A tubular handle on a kitchen slicer is open at its outer end and has to be closed for good. The tube is 304 stainless, 16 mm outside and 14.8 mm inside, cut square; take that cut end as datum.

Water and food must not get in here. The palm rubs over this end in use, and it takes the knock when the slicer is dropped into a sink or drawer. No plastic is inside the tube yet when the closure goes on, so heat does no harm at that stage. The finished end should look like one piece with the brushed tube and may add up to 3 mm to its length. We need 50,000 a year, at very little cost each.

The cheapest tight closure is a flat disc welded round its rim. It needs no turned step or drawn skirt, and a blanking tool makes it from strip in one stroke.

I use 304 stainless, the same alloy as the tube, so that weld, disc and tube brush to one appearance. The disc is 16 mm across, flush with the tube's outside, which puts the joint where a laser reaches it and where it can be polished. It covers the tube's whole 0.6 mm wall.

At 1 mm it is thicker than that wall, which leaves metal for the weld and the polishing, and adds only 1 mm to the handle. The outer edge is rounded by 0.4 mm for the palm.

CAD program (CadQuery, mm):

```python
"""End cap."""

import cadquery as cq

HANDLE_D = 16
CAP_R = 0.4
CAP_T = 1

result = (
    cq.Workplane("XY")
    .circle(HANDLE_D / 2)
    .extrude(CAP_T)
    .faces(">Z")
    .edges()
    .fillet(CAP_R)
)
```
